- Carries a road wheel and takes the last gear step of a small gearbox. Two per car, 40,000 a year.
- Measured from the gearbox's middle plane: bearing holes at +7.45 to +9.4 mm (5.6 diameter) and at −1.3 to −9.4 (tapering from 5.79 to 5.58).
- An acetal idler turns loose on it from −1.15 to +4.8; its bore widens from 5.79 to 5.95.
- Driven by a PA6 pinion, 12 teeth, module 0.5, shift +0.3, on an axis 11.25 mm away. The step is 2.67 to 1.
- The wheel may go on either end, and a counting disc on the other. Both fit a 5.4 mm shaft with flats 3.7 apart, 8 long, starting at ±10.4.
- Wheel load 3.1 N at 27.5 mm; stall torque 0.08 N m. Greased.

A 2.67 step from 12 teeth asks for 32, and the centre distance asks for a shift of 0.2. Moulding gear and shaft in one piece leaves no joint between them to slip. Acetal suits the nylon pinion and runs well in plastic bearings. The idler is acetal too, so that joint relies on its grease.

The shaft is 36.8 mm long with the same flats at both ends. It swells from 5.4 mm to 5.8 under the gear. That taper is the mould's draft, and the idler and the long bearing follow it. The gear starts at 4.95, which leaves the idler 0.15 mm play.

A 1.9 mm core from each end keeps the thick middle from sinking. Between flat and core 0.9 mm remains. Counting only a 3.7 mm tube inside the flats, stall gives 80 / 9.2 = 8.7 MPa in shear, well within acetal.

The model, in FreeCAD:

```python
"""Output shaft."""

import math
import FreeCAD as App
import Part
from FreeCAD import Vector

MODULE = 0.5
PRESSURE_ANGLE = 20
DEDENDUM = 1.4
BACKLASH = 0.12
OUTPUT_WHEEL = (32, 0.2, 1)
OUTPUT_Z = 4.95
OUTPUT_FACE = 2.35
SHAFT_D, SHAFT_FLATS, SHAFT_L, SHAFT_FLAT_L, SHAFT_ROOT_D, SHAFT_CORE_D = 5.4, 3.7, 36.8, 8, 5.8, 1.9  # the TT gearmotor's wheel shaft


def polar(r, angle):
    return Vector(r * math.cos(angle), r * math.sin(angle), 0)


def flatted(diameter, flats):
    """A circle with two flats, which face +y and -y."""
    r, y = diameter / 2, flats / 2
    x = math.sqrt(r**2 - y**2)
    return Part.Face(Part.Wire([
        Part.Arc(Vector(x, -y, 0), Vector(r, 0, 0), Vector(x, y, 0)).toShape(),
        Part.makeLine(Vector(x, y, 0), Vector(-x, y, 0)),
        Part.Arc(Vector(-x, y, 0), Vector(-r, 0, 0), Vector(-x, -y, 0)).toShape(),
        Part.makeLine(Vector(-x, -y, 0), Vector(x, -y, 0)),
    ]))


def tooth_half_angle(gear, r):
    """Half the angle that an involute tooth covers at radius r."""
    teeth, shift, _ = gear
    alpha, pitch_r = math.radians(PRESSURE_ANGLE), MODULE * teeth / 2
    there = math.acos(min(pitch_r * math.cos(alpha) / r, 1))
    thickness = MODULE * (math.pi / 2 + 2 * shift * math.tan(alpha)) - BACKLASH / 2
    return thickness / (2 * pitch_r) + math.tan(alpha) - alpha - math.tan(there) + there


def gear_outline(gear, gap_first=False):
    """Involute teeth, with a tooth or a gap on the x axis."""
    teeth, shift, addendum = gear
    pitch_r, pitch = MODULE * teeth / 2, 2 * math.pi / teeth
    root_r, tip_r = pitch_r + MODULE * (shift - DEDENDUM), pitch_r + MODULE * (shift + addendum)
    foot_r = max(root_r, pitch_r * math.cos(math.radians(PRESSURE_ANGLE)))
    radii = (foot_r, (foot_r + tip_r) / 2, tip_r)
    edges = []
    for k in range(teeth):
        middle = (k + gap_first / 2) * pitch
        rising, falling = ([polar(r, middle + s * tooth_half_angle(gear, r)) for r in radii] for s in (-1, 1))
        edges.append(Part.Arc(*rising).toShape())
        edges.append(Part.makeLine(rising[-1], falling[-1]))
        edges.append(Part.Arc(*reversed(falling)).toShape())
        ends = (middle + tooth_half_angle(gear, foot_r), middle + pitch - tooth_half_angle(gear, foot_r))
        gap = [polar(root_r, a) for a in ends]
        if foot_r > root_r:
            gap = [falling[0], *gap, polar(foot_r, ends[1])]
        edges += [Part.makeLine(a, b) for a, b in zip(gap, gap[1:])]
    return Part.Face(Part.Wire(edges))


shoulder = SHAFT_L / 2 - SHAFT_FLAT_L
shaft = flatted(SHAFT_D, SHAFT_FLATS)
shaft.translate(Vector(0, 0, -SHAFT_L / 2))
shaft = shaft.extrude(Vector(0, 0, SHAFT_L))
ends = [e for e in shaft.Edges if abs(e.CenterOfMass.z) > SHAFT_L / 2 - 0.01]
shaft = shaft.makeChamfer(0.3, ends)

lower = Part.makeCone(SHAFT_D / 2, SHAFT_ROOT_D / 2, OUTPUT_Z + shoulder, Vector(0, 0, -shoulder))
upper = Part.makeCone(SHAFT_D / 2 + 0.06, SHAFT_D / 2, shoulder - OUTPUT_Z, Vector(0, 0, OUTPUT_Z))
wheel = gear_outline(OUTPUT_WHEEL, gap_first=True).extrude(Vector(0, 0, OUTPUT_FACE))
wheel.translate(Vector(0, 0, OUTPUT_Z))
shaft = shaft.multiFuse([lower, upper, wheel]).removeSplitter()

# cored from both ends
core_low = Part.makeCone(SHAFT_CORE_D / 2, SHAFT_CORE_D / 2 - 0.17, SHAFT_L / 2, Vector(0, 0, -SHAFT_L / 2))
core_high = Part.makeCone(SHAFT_CORE_D / 2 - 0.17, SHAFT_CORE_D / 2, SHAFT_L / 2)
shaft = shaft.cut([core_low, core_high])

result = shaft
Part.show(result)
```
